Body of a sensor head that drops through a 5.1 mm slot mouth; at most 35 mm long and 5.5 mm high. Datum: nose, sole, centreline.

Inside, and sealed by poured resin:
- board 27.9 x 3.2 x 0.4 mm, from 0.85 mm, top 0.75 mm up
- glass capsule 1.8 x 7 mm, centred at 9 mm, 2.05 mm up; mark this point on top
- lamp at 24.5 mm, visible from above
- 2.9 mm cable leaving the rear, 2.1 mm up

The clamp enters from one side after sealing; axis at 20 mm. Its plate, 7.4 x 4.6 x 0.7 mm, top 2.1 mm up, narrows to 1.8 mm at the far side, 2.2 mm past the axis, and presses with 500 N on 20 mm2. Its nut has a 4.7 mm hub and 0.9 mm wings, 6.2 mm across, faces 1.9 mm ahead of the axis and 1.2 mm behind. It parks lengthwise, turns clockwise 90 degrees to a stop and rises 0.75 mm. The clamp's 3.5 mm screw stands in the nut, whose boss is 4.5 mm wide and 1.6 mm high; the screw's 4.4 mm head, 4.6 to 4.8 mm up, is turned from above. 500,000 a year.

The slot's mouth sets the width: 5.0 mm. Glass-filled nylon, injection moulded, carries the plate's 25 MPa and fills 0.8 mm walls. The underside and rear are open, so one core forms the chambers and the windows.

Three pairs of ledges stop the board at 0.75 mm, with ribs beneath that pinch it by 0.02 mm a side. Two ribs 2.7 mm apart hold the cable while the resin sets. The rear one of three windows lies over the lamp, and a cross raised by 0.2 mm marks the capsule's centre.

A solid block round the clamp leaves 0.65 mm of floor under the plate. One side slide forms both the plate's slot and the nut's pocket. The slot stops short of the far side, leaving 0.28 mm of wall over the plate's nose. The roofs over the parked wings, 3.8 mm up, would clear them even if raised to 3.75 mm. One corner is left standing in the pocket: its two faces, 1.2 and 1.9 mm from the axis, stop the nut parked and swung out.

The model, in FreeCAD:

```python
"""Housing."""

import math

import FreeCAD as App
import Part
from FreeCAD import Vector

DRAFT = 0.5
HEAD_L, HEAD_W, HEAD_H, CROWN_R = 31.8, 5, 4.6, 7
WALL = 0.8
CABLE_Z = 2.1
SENSE_X, CROSS_W, CROSS_L, CROSS_H = 9, 0.4, 2, 0.2
WINDOWS = [(1.5, 0, 1, 2.2), (5.1, 1.05, 4.2, 1.2), (24.5, 0, 0.7, 2.5)]  # x, y, length, width
LEDGE_XS, LEDGE_GAP, RIB_W, RIB_BITE = (2.5, 10, 26.2), 2.6, 0.7, 0.02  # the board's seats
GRIP_X, GRIP_GAP = 30.7, 2.7  # two ribs bite into the cable's jacket
CLAMP_X, FLOOR_Z, ROOF_Z, POCKET_REACH = 20, 2.1, 3.8, 3.3
HUB_D = 4.7
NUT_PLAY = 0.12
WING_LEAD = 1.9
WING_TRAIL = 1.2
SEAT_L = 7.4
SEAT_NOSE_L = 1.8
SEAT_T = 0.7
SEAT_FRONT, SEAT_SHOULDER = -2.2, -0.5
BOARD_W = 3.2
BOARD_TOP = 0.75


def rod(d, x0, x1, z=0):
    """A cylinder along x."""
    cylinder = Part.makeCylinder(d / 2, x1 - x0)
    cylinder.Placement = App.Placement(Vector(x0, 0, z), App.Rotation(Vector(0, 1, 0), 90))
    return cylinder


def block(x, y, z, length, width, height):
    """A box that stands on the centre of its sole."""
    return Part.makeBox(length, width, height, Vector(x - length / 2, y - width / 2, z))


def drafted(x, y, z, length, width, height, draft):
    """A block whose four sides lean inwards by the draft."""
    a, b = length / 2, width / 2
    inset = height * math.tan(math.radians(draft))
    wedge = Part.makeWedge(-a, 0, -b, inset - b, inset - a, a, height, b, b - inset, a - inset)
    # A wedge rises along y
    wedge.Placement = App.Placement(Vector(x, y, z), App.Rotation(Vector(1, 0, 0), 90))
    return wedge


def prism(points, z, height):
    """An upright prism on an outline around the clamp's axis."""
    corners = [Vector(CLAMP_X + x, y, z) for x, y in points]
    return Part.Face(Part.makePolygon(corners + corners[:1])).extrude(Vector(0, 0, height))


def crowned(x0, x1, width, height):
    """A drafted bar that stands on the sole, with the head's round top."""
    centre = HEAD_H - CROWN_R
    bar = drafted((x0 + x1) / 2, 0, 0, x1 - x0, width, height + 1, DRAFT)
    return bar.common(rod(2 * (height - centre), x0 - 1, x1 + 1, z=centre))


def head_outside():
    """The head's skin, with the cross over the sensing centre."""
    head = crowned(0, HEAD_L, HEAD_W, HEAD_H)
    for length, width in ((CROSS_W, HEAD_W), (CROSS_L, CROSS_W)):
        head = head.fuse(crowned(SENSE_X - length / 2, SENSE_X + length / 2, width, HEAD_H + CROSS_H))
    return head.removeSplitter()


def head_room():
    """The housing's inside, with its windows."""
    # Reed and lamp chambers, joined under the clamp's floor, open below and behind
    room = crowned(WALL, HEAD_L + 1, HEAD_W - 2 * WALL, HEAD_H - WALL)
    room = room.cut(drafted(CLAMP_X, 0, BOARD_TOP, 2 * (POCKET_REACH + WALL), HEAD_W, HEAD_H, -DRAFT))
    # The board lies against three pairs of ledges, pinched by a rib under each
    for x in LEDGE_XS:
        for side in (-1, 1):
            y = side * (LEDGE_GAP + WALL) / 2
            room = room.cut(drafted(x, y, BOARD_TOP, WALL, WALL, HEAD_H, -DRAFT))
    for x, gap in [(x, BOARD_W - 2 * RIB_BITE) for x in LEDGE_XS] + [(GRIP_X, GRIP_GAP)]:
        for side in (-1, 1):
            room = room.cut(Part.makeCylinder(RIB_W / 2, HEAD_H, Vector(x, side * (gap + RIB_W) / 2, 0)))
    for x, y, length, width in WINDOWS:
        room = room.fuse(block(x, y, CABLE_Z, length, width, HEAD_H))
    return room.removeSplitter()


def seat_outline(back):
    side = [(SEAT_NOSE_L / 2, SEAT_FRONT), (SEAT_L / 2, SEAT_SHOULDER), (SEAT_L / 2, back)]
    return side + [(-x, y) for x, y in side[::-1]]


def clamp_way(reach=HEAD_W):
    """The window under the roofs and the seat's slot, through which the clamp slides in from the +y side"""
    # The corner that stays is the nut's stop, parked and swung out
    window = prism([(-POCKET_REACH, -WING_TRAIL), (0, -WING_TRAIL), (0, -HEAD_W / 2), (POCKET_REACH, -HEAD_W / 2),
                    (POCKET_REACH, reach), (-POCKET_REACH, reach)], FLOOR_Z, ROOF_Z - FLOOR_Z)
    slot = prism(seat_outline(back=reach), FLOOR_Z - SEAT_T, SEAT_T)
    return window.fuse(slot).removeSplitter()


housing = head_outside().cut(head_room())
housing = housing.cut(block(CLAMP_X, 0, FLOOR_Z, 2 * WING_LEAD, HEAD_W, HEAD_H))
housing = housing.cut(Part.makeCylinder(HUB_D / 2 + NUT_PLAY, HEAD_H, Vector(CLAMP_X, 0, FLOOR_Z)))
housing = housing.cut(clamp_way())

result = housing.removeSplitter()
Part.show(result)
```
